Design the cross of a universal joint for a robot's ankle. Two axes meet in its centre: pitch runs sideways, -27 to 39°, and roll runs fore and aft, ±25°.

The shin's ears have their inner faces 12.7 mm to each side of the centre. The foot's lugs face it 22 mm behind and 30 mm ahead. All four hold needle bearings for 10 mm journals, which take no end thrust. The journals are hardened 10 mm m6 pins: one passes right through sideways, and two come in from heel and toe and stop against it. Bought thrust washers, 10 x 18 x 1, go on the four ends.

Worst case, on one foot with both ankle rods pushing: 3.5 kN across the roll pins and 1.8 kN along them. The pins must never creep. 80 a year, used dry.

Everything depends on two straight bores that cross in one plane and grip their pins. Each is reamed right through at 9.98 mm, so the m6 pins sit tight wherever the cross holds them and the opposite ends stay in line. Half-millimetre chamfers start the pins.

At the ends the body is 16 mm square, which leaves 3.0 mm of wall round a pressed-in pin. That calls for strong steel, so I mill it from 42CrMo4 and blacken it. Towards the middle it widens to 23.1 mm, where the two bores meet and take the most metal away.

The lengths follow from the neighbours: each end stands 1.15 mm short of the face opposite, 1 mm for the washer and 0.15 for play. So the ends lie 11.55 mm to each side, 20.85 behind and 28.85 ahead. The washers are bonded on and take the thrust.

The model, in build123d:

```python
"""Ankle cross."""

import math
from build123d import *

DOWEL_TIGHT = 0.02  # of a dowel in the piece that keeps it
LEAD = 0.5  # lead-in chamfers


def facing(at, z, x=None):
    """The place at a point, with its z and x along two directions."""
    return Location(Plane(origin=at, x_dir=x or ((0, 1, 0) if abs(z[0]) == 1 else (1, 0, 0)), z_dir=z))


X = (1, 0, 0)
Y = (0, 1, 0)
Z = (0, 0, 1)
EAR_IN = 12.7
HEEL_LUG, TOE_LUG = (-36, -22), (30, 55)
CROSS_PLAY = 0.15
CROSS_BORE = 10 - DOWEL_TIGHT
THRUST_WASHER = (10, 18, 1)  # on each end of the cross, as the needle bearings take no thrust
CROSS_BACK, CROSS_FRONT, CROSS_HALF = (face - THRUST_WASHER[2] - CROSS_PLAY for face in (-HEEL_LUG[1], TOE_LUG[0], EAR_IN))
PLAN = (Plane.XY, Vector(Z))


def closed(bends):
    """The face inside arcs (start, middle, end) that straight lines join."""
    edges = []
    for (a, m, b), following in zip(bends, bends[1:] + bends[:1]):
        if (a - b).length > 1e-6:
            edges.append(Edge.make_three_point_arc(a, m, b))
        if (b - following[0]).length > 1e-6:
            edges.append(Edge.make_line(b, following[0]))
    return Face(Wire(edges))


def outline(*corners):
    """A polygon through (u, v) or (u, v, corner radius)."""
    points, bends = [Vector(c[0], c[1]) for c in corners], []
    for k, (p, corner) in enumerate(zip(points, corners)):
        r = corner[2] if len(corner) > 2 else 0
        a, b = (points[k - 1] - p).normalized(), (points[(k + 1) % len(points)] - p).normalized()
        half = math.acos(max(-1, min(1, a.dot(b)))) / 2
        bends.append((p + a * (r / math.tan(half)), p + (a + b).normalized() * (r / math.sin(half) - r), p + b * (r / math.tan(half))) if r else (p, p, p))
    return closed(bends)


def symmetric(*half):
    return outline(*half, *[(-c[0], *c[1:]) for c in reversed(half)])


def pad(view, sketch, start, end, mode=Mode.ADD):
    plane, way = view
    extrude(Pos(way * start) * (plane * sketch), amount=end - start, dir=way, mode=mode)


def half_section(*corners):
    """The sketch for a revolve about z, through (diameter, z) or (diameter, z, chamfer)."""
    points, path = [Vector(c[0] / 2, 0, c[1]) for c in corners], []
    for k, (p, corner) in enumerate(zip(points, corners)):
        path += [p + (points[n % len(points)] - p).normalized() * corner[2] for n in (k - 1, k + 1)] if len(corner) > 2 else [p]
    return Face(Wire.make_polygon(path))


def rounds(places, *corners, mode=Mode.SUBTRACT):
    """A hole or a boss of this outline (diameter, z) at each place."""
    shape = Solid.revolve(half_section((0, corners[0][1]), *corners, *([(0, corners[-1][1])] if corners[-1][0] else [])), 360, Axis.Z)
    add([place * shape for place in places], mode=mode)


d, back, front, half = CROSS_BORE, -CROSS_BACK, CROSS_FRONT, CROSS_HALF
with BuildPart() as cross:
    pad(PLAN, symmetric((8, back), (half, -8, 6), (half, 8, 6), (8, front)), -8, 8)
    for axis, start, end in ((X, -half, half), (Y, back, front)):
        rounds([facing((0, 0, 0), axis)], (d + 2 * LEAD, start), (d, start + LEAD), (d, end - LEAD), (d + 2 * LEAD, end))

result = cross.part
```
